Under the lowest tray of a serving robot, a floor has to hide cables and catch crumbs and soup. Heights are from the top of the steel body plate below it. The plate has four M4 threads at x = ±120, y = ±75. Cables lie on it up to about 17 mm high. The floor sits between two upright panels with their faces at y = ±202, and between white side walls whose inner rims bow out to x = ±228 and are 38 mm high. The lowest tray's underside is at 75 mm; six screws free it. Soup that gets past the floor runs off the plate into a drained pan below. Staff wipe the floor with a wet cloth and may lean a hand on it. We need 2,000 a year, and each must come off for access to the cables.

The floor has to bridge the cables and still stand firmly on the plate. A single ABS moulding with 3 mm walls bridges them: its top is at 48 mm, and four screw cups reach from there down to the steel. A bare sheet is too soft to lean on: 100 N in the middle between the cups presses it down by some 5 mm, and the edges, up to 126 mm beyond the cups, give more. So it has ribs under the top, 1.8 mm thick at the root, 20 mm deep and some 50 mm apart both ways. They make it some forty times as stiff in bending (4,500 against 112 mm⁴ for each 50 mm of width) and end 8 mm above the cables. Two of them cross at each cup. Even if only the two ribs beside the hand carried the 100 N to the two long ones through the cups, the middle would give less than 2 mm: 0.3 mm over 150 mm and 1.4 mm over 240 mm, with 2,300 MPa for ABS. Ribs alone would still let the corners sink by some 5 mm, so the outermost crossings run on down as four feet, where no cable lies. They end 0.3 mm above the plate, so that the cups seat first. The middles of the edges now give most, by my estimate some 3 mm under 100 N: the outermost rib and the edge would give 5 mm between two feet, and the ribs that reach out from the cups carry about half. The top leaves 27 mm under the tray for a cloth. To get at the cables, the tray comes off first, as the cups must rise 38 mm to pass the side rims.

Each cup has a 10 mm bore and a 6 mm hole in its foot for a shoulder screw. The bore widens upward by the mould's draft to about 11.6 mm, which a soft cap can close against soup.

The outline is about 455 × 403 mm, which leaves some 0.6 mm to the walls and panels. Its edge turns down to 32 mm, 6 mm below the side rims, so no open gap shows. The gap is not sealed, and the floor does not hold a large spill: soup that runs off the top passes the gap, wets the plate and the cables on it, and leaves by the pan. A 45 degree chamfer along the sides leads from the top down to 39 mm, which leaves only a 1 mm step to the lower rims.

CAD program (CadQuery, mm):

```python
"""Cradle floor. The top of the steel body plate is at z = 265."""

import math
import cadquery as cq

WALL = 3  # moulded covers
SEAM = 0.6  # between two covers
DRAFT = math.tan(math.radians(1))
BOTH = (1, -1)  # left, right
FAR = 400  # cutters reach past every cover
CUP_BORE, CUP_HOLE = 10, 6  # seats of the covers' shoulder screws
BASE_PLAN = (245, 263, 156, 178, 70)
PLATE_Z = 260
PLATE_T = 5
PLATE_TOP = PLATE_Z + PLATE_T
SILL_Z = 303
DECKING_Z = 313
SILL_INSET = 17
LINER_Y = 202
DECKING_SCREWS = [(s * 120, t * 75) for s in BOTH for t in BOTH]
RIB_T, RIB_Z, RIB_END = 1.8, 290, 12  # the ribs' root, their lower edge above the cables, and how far inside the floor's edge they end
RIB_X, RIB_Y = [[s * k * half for s in BOTH for k in (1, 3, 5, 7)] for half in (24, 25)]  # two ribs cross at each cup
FEET, FOOT_D, FOOT_GAP = [(s * 168, t * 175) for s in BOTH for t in BOTH], 14, 0.3  # under the outermost crossings; the cups seat first


def mirrored(points):
    """The outline that points make with their mirror image in x."""
    return points + [(-x, y) for x, y in points[::-1]]


def bow(reach, corner, span, radius):
    """Radius of a bowed side."""
    rise = reach - corner - radius
    return (rise**2 + span**2) / (2 * rise) + radius


def plan(shape, z, inset):
    """An outline in plan, drawn in by inset: four bowed sides and four corners."""
    half_x, half_y, x, y, radius = shape
    first = math.asin(y / (bow(half_x, x, y, radius) - radius))
    last = math.pi / 2 - math.asin(x / (bow(half_y, y, x, radius) - radius))
    start, middle, end = [
        (x + (radius - inset) * math.cos(a), y + (radius - inset) * math.sin(a))
        for a in (first, (first + last) / 2, last)
    ]
    outline = cq.Workplane("XY", origin=(0, 0, z)).moveTo(start[0], -start[1])
    for s in BOTH:
        outline = (
            outline.threePointArc((s * (half_x - inset), 0), (s * start[0], s * start[1]))
            .threePointArc((s * middle[0], s * middle[1]), (s * end[0], s * end[1]))
            .threePointArc((0, s * (half_y - inset)), (-s * end[0], s * end[1]))
            .threePointArc((-s * middle[0], s * middle[1]), (-s * start[0], s * start[1]))
        )
    return outline.close().val()


def tub(shape, rows):
    """A solid on an outline in plan, through rows of (z, inset)."""
    return cq.Workplane(obj=cq.Solid.makeLoft([plan(shape, z, inset) for z, inset in rows], True))


def bar(plane, points, origin=(0, 0, 0)):
    """An outline on a plane, extruded far to both sides."""
    return cq.Workplane(plane, origin=origin).workplane(offset=-FAR).polyline(points).close().extrude(2 * FAR)


def turned(points, place):
    """An outline of (radius, z), revolved about the z of a place."""
    return cq.Workplane("XZ", origin=place).polyline(points).close().revolve(360, (0, 0), (0, 1))


def peg(place, d, start, end, d_end):
    return turned([(0, start), (d / 2, start), (d_end / 2, end), (0, end)], place)


def cup(place, depth, bore, hole, floor=WALL):
    """A sunk screw seat whose foot stands on a place: its outside, and what is cored out of it."""
    mouth = bore / 2 + (depth + 1 - floor) * DRAFT
    return (
        peg(place, bore + 4, 0, depth - 1, 2 * mouth + 4),
        turned([(0, -1), (hole / 2, -1), (hole / 2, floor), (bore / 2, floor), (mouth, depth + 1), (0, depth + 1)], place),
    )


def decking_body(depth):
    """The dark floor of the cradle, or what lies depth inside it."""
    rows = [(SILL_Z - 6 - depth, depth), (SILL_Z + 1 - 0.4 * depth, 0.2 + depth), (DECKING_Z - depth, 9 + 0.4 * depth)]
    sides = mirrored([(LINER_Y - SEAM - depth, SILL_Z - 12), (LINER_Y - SEAM - 0.5 - depth, DECKING_Z + 2)])
    return tub(BASE_PLAN, [(z, SILL_INSET + SEAM + inset) for z, inset in rows]).intersect(bar("YZ", sides))


def decking_cups():
    return [cup((x, y, PLATE_TOP), DECKING_Z - PLATE_TOP, CUP_BORE, CUP_HOLE) for x, y in DECKING_SCREWS]


def decking_ribs():
    """Crossed ribs under the floor's top, which run down to the plate as a foot in each corner."""
    root, end, lean = DECKING_Z - WALL, SILL_INSET + SEAM + RIB_END, (DECKING_Z - RIB_Z) * DRAFT
    blade = mirrored([(RIB_T / 2 - (root - PLATE_TOP) * DRAFT / 2, PLATE_TOP), (RIB_T / 2 + DRAFT / 2, root + 1)])
    foot = RIB_Z - PLATE_TOP + 5
    # what is left of the blades
    sides = mirrored([(LINER_Y - RIB_END - lean, RIB_Z - 1), (LINER_Y - RIB_END, DECKING_Z + 1)])
    room = tub(BASE_PLAN, [(RIB_Z, end + lean), (DECKING_Z, end)]).intersect(bar("YZ", sides))
    for x, y in FEET:
        room = room.union(peg((x, y, PLATE_TOP), FOOT_D, FOOT_GAP, foot, FOOT_D + 2 * foot * DRAFT))
    blades = [bar("YZ", blade, (0, y, 0)) for y in RIB_Y] + [bar("XZ", blade, (x, 0, 0)) for x in RIB_X]
    return [piece.intersect(room) for piece in blades]


cups = decking_cups()
floor = decking_body(0).cut(decking_body(WALL))
for piece in [outside for outside, _ in cups] + decking_ribs():
    floor = floor.union(piece)
for _, core in cups:
    floor = floor.cut(core)

result = floor
```
